Background: a solenoid's hand-override pin has a return spring that lies in a pocket. Something has to close the pocket, support the spring and steady the pin.

Measured from the floor around the pocket's mouth, positive toward the armature:
1. The pocket is 8 mm across and 10 mm deep, in steel. The space in front of it is 14 mm across.
2. The spring is 7.4 mm outside and 5.8 inside. Its end must be held at -2.5 mm against 20 to 25 N, directed out of the pocket.
3. The pin is 3.95 mm, stainless, and slides 0.8 mm.
4. The armature's steel rear face comes as near as 2 mm, and must not touch or be attracted to this part.
5. Oil at up to 315 bar fills the whole space and must pass freely.
6. It goes in from the front and is never removed. 2,000 a year.

The spring pushes this part out the way it came in, so its fit must hold it. The plug is 8.04 mm in an 8 mm hole and 2.5 mm long. Even 10 MPa of contact with a friction of 0.1 would resist with about 55 N, twice the spring's force, and a 0.04 mm press gives far more.

A flange, 9.5 mm across and 1 mm thick, stops on the floor. That puts the plug's end at -2.5 mm without measuring while pressing, and leaves 1 mm to the armature.

The bore is 4.3 mm. It steadies the pin loosely, lets oil through, and leaves a full ring under the spring's coil.

Phosphor bronze runs well against stainless steel and is non-magnetic, so the armature isn't drawn to it. The bush is turned from bar, with a 0.3 mm chamfer on the leading edge to start the press.

The model, in build123d:

```python
"""Guide bush. Pressed into the pocket's mouth; it seats the pin's return spring."""

from build123d import *

EDGE = 0.3  # broken edges
POCKET_D = 8
BUSH_FLANGE_D, BUSH_FLANGE_T, BUSH_IN, BUSH_BORE, BUSH_PRESS = 9.5, 1, 2.5, 4.3, 0.04
UP = (Align.CENTER, Align.CENTER, Align.MIN)


def rod(d, z0, z1, mode=Mode.ADD):
    with Locations((0, 0, z0)):
        Cylinder(d / 2, z1 - z0, align=UP, mode=mode)


def rim(part, d, z):
    return part.edges().filter_by(GeomType.CIRCLE).filter_by(lambda e: abs(2 * e.radius - d) < 1e-3 and abs(e.arc_center - Vector(0, 0, z)) < 1e-3)


def bevel(part, d, z, across=EDGE, along=None):
    """Chamfers the round edge of diameter d at z."""
    edge = rim(part, d, z)[0]
    face = next(f for f in part.faces().filter_by(Plane.XY) if edge in f.edges())
    chamfer(edge, across, along or across, reference=face)


with BuildPart() as p:
    rod(BUSH_FLANGE_D, 0, BUSH_FLANGE_T)
    rod(POCKET_D + BUSH_PRESS, -BUSH_IN, 0)
    Hole(BUSH_BORE / 2)
    bevel(p, POCKET_D + BUSH_PRESS, -BUSH_IN)

result = p.part
```
